The outer side of a robot's omniwheel needs a guard that turns with it and keeps fingers and cloth away from the rollers. Datum: wheel axis and middle plane, z toward the motor; the guard is on the -z side.

1. It seats on a 38 mm spacer that ends at z = -17.5. The spacer has three 3.4 mm holes at 14 mm radius, at 30°, 150° and 270°, leading to M3 threads in the hub.
2. Six socket screws at 18 mm radius, at 60° steps from 0°, must be reached with a 2.5 mm key while the guard is on.
3. The rollers reach 50 mm radius and z = -11.5.
4. The wheel runs on a 216 mm ball, centred 158 mm from the wheel axis in the middle plane. The guard must not touch it.
5. The rollers must stay visible, and no screw head may stand out.
6. About 60 rpm, indoors, light knocks. Twelve a year.

A guard that shows the rollers has to be clear, so it is acrylic. It is milled, because it has a bevel and stepped holes that a flat cut cannot give.

The ball limits the diameter: at the guard's inner face its surface lies 51.4 mm from the wheel axis. A 96 mm disc covers nearly all of the rollers and keeps about 3.5 mm clear of the ball. It also runs 6 mm clear of the rollers.

The disc is 8 mm thick. Three 7.5 mm counterbores, 3.2 mm deep, sink an M3 pan head with its washer and leave 4.8 mm of acrylic under them. Six 4 mm holes let the key through to the socket screws.

The outer rim has a 30° bevel, 5.2 mm wide, so there is no square corner to take the knocks. The inner edge has a 1 mm chamfer.

The part in build123d (millimetres):

```python
"""Wheel cover. Its outer face is z = 0 here, which is z = -25.5 from the wheel's middle plane; the inner face, z = 8, seats on the spacer."""

import math
from build123d import *

CLEAR = {3: 3.4, 4: 4.5, 5: 5.5, 6: 6.6}  # clearance holes, by thread
PAIRS = 6  # of a large and a small roller
STEP = 360 / PAIRS
FOOT_AT = 18
COVER_D, COVER_T, COVER_BEVEL, COVER_BEVEL_ANGLE, COVER_EDGE = 96, 8, 5.2, 30, 1
COVER_SCREW_AT = 14
COVER_BORE = (7.5, 3.2)
KEY_HOLE_D = 4
SHAFT_D = 8  # the centre hole has the shaft's size, but the shaft ends inside the hub, short of the guard


def polar(r, angle):
    return r * math.cos(math.radians(angle)), r * math.sin(math.radians(angle))


FOOT_HOLES = [polar(FOOT_AT, k * STEP) for k in range(PAIRS)]
COVER_HOLES = [polar(COVER_SCREW_AT, STEP / 2 + k * 120) for k in range(3)]

r, rise = COVER_D / 2, COVER_BEVEL * math.tan(math.radians(COVER_BEVEL_ANGLE))
with BuildPart() as cover:
    with BuildSketch(Plane.XZ):
        Polygon((SHAFT_D / 2, 0), (r - COVER_BEVEL, 0), (r, rise), (r, COVER_T - COVER_EDGE), (r - COVER_EDGE, COVER_T), (SHAFT_D / 2, COVER_T), align=None)
    revolve(axis=Axis.Z)
    with Locations(*FOOT_HOLES):
        Hole(KEY_HOLE_D / 2)
    with Locations(*[Location((x, y, 0), (180, 0, 0)) for x, y in COVER_HOLES]):
        CounterBoreHole(CLEAR[3] / 2, COVER_BORE[0] / 2, COVER_BORE[1])

result = cover.part
```
